A toy spider for children from six years carries two fangs beside its eyes, 200,000 a year in all. Each is trapped when the two body shells close: they leave a hole 2.6 mm square through a wall 2.05 mm thick, and behind it a round pocket 4 mm across and 3 mm deep. In front, the wall ends in a round collar 5.2 mm across. The fang should reach at least 10 mm forward and curve down, must not turn or pull out, and must not hurt when the toy runs into someone or is fallen upon.

Something this thin that points forward has to give way, so the fang is moulded in soft TPE. It reaches 12.2 mm forward and drops 3.7 mm, tapering from 4 mm at the collar to a rounded 1.7 mm tip.

A square neck, 2.5 mm across and 2.1 mm long, fills the hole and keeps the curve pointing down. Behind it a flange, 3.8 mm across and 1 mm thick, sits in the pocket. It overlaps the hole by 0.6 mm in the middle of each side, but hardly at the corners, so its hold against a child's pull has to be tested. No glue or screw is used.

The whole shape is symmetric about one upright plane. The mould parts there, without slides, and the same piece fits left and right. The gate goes on the flange, where nobody sees it.

The part in CadQuery (millimetres):

```python
"""Fang."""

import math
import cadquery as cq

FANG = [(0, 0, 4.0), (1.5, 0, 3.3), (4, -0.4, 3.0), (7, -1.2, 2.9), (9.8, -2.4, 2.6), (12.2, -3.7, 1.7)]  # forward, up, thickness
FANG_NECK, FANG_NECK_LONG, FANG_FLANGE_D, FANG_FLANGE_THICK = 2.5, 2.1, 3.8, 1.0
RING_STEP = 1.6  # the step between sections


def tube(rows, square_to, nose):
    """A round limb through rows of (x, z, thickness). Its first end face stands square to the way given, its last square to the path and rounded by nose."""
    path = cq.Edge.makeSpline([cq.Vector(*row) for row in rows])
    length = path.Length()
    last = length - nose
    count, turns = round(last / RING_STEP), [math.radians(degrees) for degrees in (25, 55, 90)]
    stations = ([(last * k / count, 0) for k in range(count + 1)]
                + [(last + nose * math.sin(t), nose * (1 - math.cos(t))) for t in turns])
    rings = []
    for run, narrower in stations:
        x, z, thick = path.positionAt(run / length).toTuple()
        dx, dz, _ = path.tangentAt(run / length).toTuple()
        way = cq.Vector(dx, 0, dz).normalized()
        near = max(0, 1 - run / 9)
        way += (square_to - way) * near ** 2
        plane = cq.Plane(origin=(x, 0, z), xDir=way.cross(cq.Vector(0, 1, 0)), normal=way)
        rings.append(cq.Workplane(plane).circle(thick / 2 - narrower).val())
    return cq.Solid.makeLoft(rings)


fang = (
    cq.Workplane("YZ")
    .rect(FANG_NECK, FANG_NECK)
    .extrude(-FANG_NECK_LONG)
    .faces("<X")
    .workplane(origin=(0, 0, 0))
    .circle(FANG_FLANGE_D / 2)
    .extrude(FANG_FLANGE_THICK)
    .union(cq.Workplane(obj=tube(FANG, cq.Vector(1, 0, 0), 0.7)))
)

result = fang
```
